We need the side cover round the thumb's root on a prosthetic hand, 300 a year. Datum: the wrist's face, x toward the fingertips, y toward the thumb, z toward the back.

The thumb's root is a drum of 14.2 mm radius from x = 9.6 to 40.3. It swings by 90° about a line along x at y = 18, z = −22.5. This cover is the part above that line; other covers meet it there, at x = 7 and 53, and along a seam at z = −0.5 to −2.9. Once it is on, a screw with an 8 mm head and then an 11 mm plug go in along the line from the wrist's side; the cover below fills their way.

At x = 41.6 it gives a flat face to a rubber lip, 20 mm across, round a turning 10.2 mm square shaft. A rubber frame for a motor lead is glued in from x = 19 to 32.6. It runs from y = 25 over the drum and down its inner side to z = −26, so there this cover reaches below the line, to z = −28. The chassis above has its underside at z = −6.4, with M2 threads at (37, −1) and (32, 30). Near x = 43, z = −16.5 the bent thumb needs a hollow 6 mm deep. Keep splashes out.

The cover is an outer skin and an inner well in one, with undercuts in several directions. A mould would need several slides, which 300 a year can't repay, so it is printed in PA12 and painted.

The skin is 1.5 mm thick. The well follows the drum at 0.5 mm with a 1.2 mm wall, so water that enters round the thumb stays outside the hand. Its front wall is flat for the rubber lip, and 1 mm thick there. The shaft's hole is 15.6 mm, as the square's corners sweep 14.4.

Two lugs rise to the chassis, 2.7 mm thick at the screw at (37, −1) and 2.4 mm at (32, 30), with countersunk holes for M2 × 6. They hang the well from the same part that carries the thumb's drive, which keeps the gap even. The well's roof slopes at the screw at (32, 30): level with the other, its head would come within 0.15 mm of the drum, less than printing can hold. So that countersink lies 0.3 mm deeper, which leaves 0.45 mm. The head is bedded in sealant, as its hole leads from the well into the hand.

Seams are drawn 0.1 mm wide. Printing holds only about ±0.2 mm, so the edges and the tongue stay unpainted and are rubbed down where they bind; sealant fills a seam that comes out wider. Along the upper one a tongue, 1 mm thick and 1.6 mm high, laps behind the next cover and holds the sealant.

The model, in CadQuery:

```python
"""Thumb web."""

import math
import cadquery as cq


def polar(radius, angle, centre=(0, 0)):
    return centre[0] + radius * math.cos(math.radians(angle)), centre[1] + radius * math.sin(math.radians(angle))


BOTH = (1, -1)
SWING_AT, THUMB_DROOP = (0, 18, -22.5), 6
THENAR_R, THENAR_X = 14.2, (9.6, 40.3)
DRUM_PLUG = (9, 3, 11, 0.8)
WELL_GAP = 0.5
WELL_WALL = 1.2
LEAD_WINDOW = (22, 29.6, 4.2)
LEAD_SEAL_W = 2.8
SWING_SEAL_R = 10
SWING_SEAL_FACE = 41.6
NOSE_HOLE = 15.6
WEB_SCREWS, WEB_LUG_R, WEB_LUG_Z = [(37, -1), (32, 30)], 3.2, -9.1
WEB_HEAD_Z = WEB_LUG_Z, WEB_LUG_Z + 0.3  # the countersinks' mouths: the second lies deeper, so that its screw's head clears the drum
PALM_ROWS = [
    (0, -23.5, 23.5, -23.5, 23.5, 2, 2, 0),
    (9, -30, 31.5, -25, 24.3, 2.2, 2.3, 0),
    (19, -36.5, 38.5, -25, 25.4, 2.4, 2.5, 0),
    (32, -39.5, 40.5, -24, 26, 2.6, 2.7, 0),
    (48, -40.8, 41.3, -22.5, 25, 2.8, 2.8, 0),
    (62, -41.3, 41.3, -17, 23, 3.3, 3.2, 0),
    (74, -41.2, 41.2, -13.5, 20.6, 3.5, 3.7, 0),
    (82, -40.3, 40.3, -12, 18.8, 3.4, 3.7, 0),
    (92, -39, 39, -11, 16.3, 3.3, 3.7, 0),
]
SHELL_WALL = 1.5
SEAM = 0.1
SPLIT = [(-2, 0), (94, -5)]
SCALLOPS = [(0, 65, 10.5), *((side * y, x, depth) for y, x, depth in ((21.2, 62, 10.5), (29, 60, 1.7)) for side in BOTH)]  # y, starting x, depth
SCALLOP_L, SCALLOP_HALF = 16, 9
THENAR_SWELL, THENAR_HALF = [(2, 0), (14, 10), (32, 11.5), (48, 12.5), (60, 15.5), (77, 0)], 27  # (x, depth) under the swing axis
HOLLOW_AT, HOLLOW_REACH, HOLLOW_DEPTH = (43, -16.5), (22, 14), 6.3  # (x, z): the dent in the palm's side that takes the boot's folds and the bent thumb
WEB_X = (7, 53)  # the seams of the panel round the thumb
LAP, LAP_X = (0.8, 1, 1.6), (7.5, 69.5)  # the tongue inside the back shell's rim: how far in, thickness, height
PLATE_Z = (-6.4, -2.3)


def block(x0, x1, y0, y1, z0, z1):
    return cq.Workplane("XY", origin=(x0, y0, z0)).box(x1 - x0, y1 - y0, z1 - z0, centered=False)


def running(steps):
    """The distance covered at the start and after each step."""
    run = [0.0]
    for step in steps:
        run.append(run[-1] + step)
    return run


def stretch(run, s):
    """Which step of a run the distance s falls in."""
    return min(sum(v <= s for v in run), len(run) - 1) - 1


def row_curve(rows):
    """The length of a curve that passes through the rows without overshooting them, and the row at any place on it."""
    steps = [math.hypot(b[0] - a[0], max(abs(v - u) for u, v in zip(a[1:5], b[1:5]))) for a, b in zip(rows, rows[1:])]
    rates = [[(v - u) / h for u, v in zip(a, b)] for a, b, h in zip(rows, rows[1:], steps)]
    slopes = [rates[0], *([2 * p * q / (p + q) if p * q > 0 else 0 for p, q in zip(a, b)] for a, b in zip(rates, rates[1:])), rates[-1]]
    run = running(steps)

    def row(s):
        k = stretch(run, s)
        t, h = (s - run[k]) / steps[k], steps[k]
        return [(1 + 2 * t) * (1 - t) ** 2 * a + t * (1 - t) ** 2 * h * p + t * t * (3 - 2 * t) * b + t * t * (t - 1) * h * q
                for a, b, p, q in zip(rows[k], rows[k + 1], slopes[k], slopes[k + 1])]
    return run[-1], row


def section(row, count):
    """Points at even steps round a row's outline, from the middle of its underside."""
    x, y0, y1, z0, z1, above, below, mid = row
    fine = []
    for degrees in range(-90, 271):
        c, s = polar(1, degrees)
        high, power = (z1 - mid, above) if s > 0 else (mid - z0, below)
        reach = (abs(c) ** power + abs(s) ** power) ** (-1 / power)
        fine.append(((y0 + y1) / 2 + (y1 - y0) / 2 * reach * c, mid + high * reach * s))
    run = running(map(math.dist, fine, fine[1:]))
    points = []
    for k in range(count):
        s = run[-1] * k / count
        i = stretch(run, s)
        t = (s - run[i]) / (run[i + 1] - run[i])
        points.append(cq.Vector(x, *(a + (b - a) * t for a, b in zip(fine[i], fine[i + 1]))))
    return points


def flowing(rows, wall=0, step=6, count=24, relief=None):
    """A smooth body along x through the rows, or the room inside its wall. relief sculpts its surface."""
    length, row = row_curve(rows)
    last = round(length / step)
    rings = [[relief(p) if relief else p for p in section(row(length * i / last), count)] for i in range(last + 1)]

    def inset(i, k):
        normal = (rings[i][(k + 1) % count] - rings[i][k - 1]).cross(rings[min(i + 1, last)][k] - rings[max(i - 1, 0)][k]).normalized()
        return rings[i][k] - cq.Vector(0, normal.y, normal.z) * (wall / max(1 - normal.x ** 2, 0.3))
    splines = [cq.Edge.makeSpline([inset(i, k) for k in range(count)], periodic=True, parameters=list(range(count + 1))) for i in range(last + 1)]
    return cq.Solid.makeLoft([cq.Wire.assembleEdges([spline]) for spline in splines])


def ease(t):
    t = min(max(t, 0), 1)
    return t * t * (3 - 2 * t)


def palm_relief(p):
    """Scallops between the knuckles, the ball of the thumb, and the hollow before it."""
    if p.z > 0:
        sunk = sum(depth * ease((p.x - x) / SCALLOP_L) * ease(1 - abs(p.y - y) / SCALLOP_HALF) for y, x, depth in SCALLOPS)
    else:
        swell = sum((b - a) * ease((p.x - x0) / (x1 - x0)) for (x0, a), (x1, b) in zip(THENAR_SWELL, THENAR_SWELL[1:]))
        sunk = swell * ease(1.15 - abs(p.y - SWING_AT[1]) / THENAR_HALF) * ease(-p.z / 14)
    near = math.prod(ease(1 - abs(v - at) / reach) for v, at, reach in zip((p.x, p.z - sunk), HOLLOW_AT, HOLLOW_REACH))
    return p - cq.Vector(0, HOLLOW_DEPTH * near * ease((p.y - SWING_AT[1]) / 10), sunk)


def palm(wall=0):
    return flowing(PALM_ROWS, wall, 3, 96, palm_relief)


def swing(body):
    """The body moved from the thumb's own frame to its place in the palm."""
    return body.rotate((0, 0, 0), (1, 0, 0), -THUMB_DROOP).translate(SWING_AT)


def round_the_drum(gap, x0=0, x1=60):
    r = THENAR_R + gap
    return (
        cq.Workplane("YZ", origin=(x0, 0, 0))
        .moveTo(0, r)
        .threePointArc(polar(r, 135), (-r, 0))
        .lineTo(-r, -60)
        .lineTo(60, -60)
        .lineTo(60, r)
        .close()
        .extrude(x1 - x0)
    )


def well(wall=0):
    """The room that the thenar cover sweeps, or the outside of that room's wall."""
    grow = WELL_GAP + wall
    rim = "<Y or >Z or %CIRCLE"
    return swing(
        round_the_drum(grow, THENAR_X[0] - grow, THENAR_X[1] + grow)
        .faces("<X").edges(rim).fillet(11 + grow)
        .faces(">X").edges(rim).fillet(4 + grow)
    )


def gland(r, x0, x1):
    """A round piece on the swing axis."""
    return swing(cq.Workplane("YZ", origin=(x0, 0, 0)).circle(r).extrude(x1 - x0))


def lead_port(grow):
    """The opening that the drum's window never leaves as it swings."""
    start, end, wide = LEAD_WINDOW
    grow += 0.2
    return block(start - grow, end + grow, -30, wide / 2 + grow, -wide / 2 - grow, 30)


def web_lugs(grow=0):
    """Where the well is screwed under the chassis"""
    (x, y), outer = WEB_SCREWS
    low, r = WEB_LUG_Z - grow, WEB_LUG_R + grow
    y1 = SWING_AT[1] - 5
    return (
        cq.Workplane("XY", origin=(0, 0, low))
        .moveTo(x, (y + y1) / 2)
        .slot2D(y1 - y + 2 * r, 2 * r, 90)
        .moveTo(*outer)
        .circle(r)
        .extrude(PLATE_Z[0] - low)
    )


def palm_shell(body):
    """The palm's skin. The thumb turns in a walled well."""
    room = (
        cq.Workplane(obj=palm(SHELL_WALL))
        .cut(well(WELL_WALL).union(gland(SWING_SEAL_R + 1.8, SWING_SEAL_FACE - 3, SWING_SEAL_FACE + 1)))
        .cut(web_lugs())
    )
    return (
        cq.Workplane(obj=body)
        .cut(room)
        .cut(well())
        .cut(gland(SWING_SEAL_R + 0.6, SWING_SEAL_FACE - 3, SWING_SEAL_FACE))
        .cut(gland(NOSE_HOLE / 2, SWING_SEAL_FACE, SWING_SEAL_FACE + 2))
    )


def above_split(gap):
    (x0, z0), (x1, z1) = SPLIT
    return (
        cq.Workplane("XZ")
        .polyline([(x0, z0 + gap), (x1, z1 + gap), (x1, 40), (x0, 40)])
        .close()
        .extrude(50, both=True)
    )


def round_the_thumb(gap):
    """The thumb web's share of the palm: the side panel, and the well above the swing axis and round the lead's seal."""
    _, y, z = SWING_AT
    start, end, _ = LEAD_WINDOW
    border, screw_way = LEAD_SEAL_W + 2 + gap, DRUM_PLUG[2] / 2 + 0.2 - gap
    return (
        block(WEB_X[0] - gap, WEB_X[1] + gap, 1, 50, z - gap, 5)
        .union(block(start - border, end + border, 1, 8, z - 5.6 - gap, z + 1))
        .union(web_lugs(0.5))
        .cut(cq.Workplane("YZ", origin=(0, y, z)).circle(screw_way).extrude(THENAR_X[0] + 2))
    )


def tongue(body):
    """A lap along the thumb's side of the palm, which takes the sealant"""
    (inset, thick, high), ((x0, z0), (x1, z1)), (start, end) = LAP, SPLIT, LAP_X
    rim = cq.Plane((x0, 0, z0), (x1 - x0, 0, z1 - z0), (z0 - z1, 0, x1 - x0))
    skin = []
    for k in range(21):
        place = rim.toWorldCoords((start - x0 + (end - start) * k / 20, 0, 0))
        inside = cq.Edge.makeLine(place, place + cq.Vector(0, 60, 0)).intersect(body)
        skin.append(cq.Vector(place.x, max(v.Y for v in inside.Vertices()), place.z))
    run = running((b - a).Length for a, b in zip(skin, skin[1:]))
    line = cq.Edge.makeSpline(skin, parameters=run)
    near, far = [
        cq.Edge.makeSpline([p - cq.Vector(0, depth / line.tangentAt(s, mode="parameter").x, 0) for p, s in zip(skin, run)])
        for depth in (inset, inset + thick)
    ]
    foot = cq.Face.makeFromWires(cq.Wire.assembleEdges([
        near,
        cq.Edge.makeLine(near.endPoint(), far.endPoint()),
        far,
        cq.Edge.makeLine(far.startPoint(), near.startPoint()),
    ]))
    lap = cq.Solid.extrudeLinear(foot, cq.Vector(0, 0, 2 * high))
    return cq.Workplane(obj=lap).translate((0, 0, -high))


body = palm()
lower = palm_shell(body).cut(above_split(-SEAM / 2)).union(tongue(body))
web = (
    lower
    .intersect(round_the_thumb(-SEAM / 2))
    .cut(swing(lead_port(LEAD_SEAL_W).intersect(round_the_drum(3))))
)

# countersunk screw holes, with room for the heads below their mouths
screw = (
    cq.Workplane("XZ")
    .polyline([(0, -1), (2.25, -1), (2.25, 0), (1.1, 1.15), (1.1, 3), (0, 3)])
    .close()
    .revolve(360, (0, 0), (0, 1))
)
for (x, y), z in zip(WEB_SCREWS, WEB_HEAD_Z):
    web = web.cut(screw.translate((x, y, z)))

result = web
```
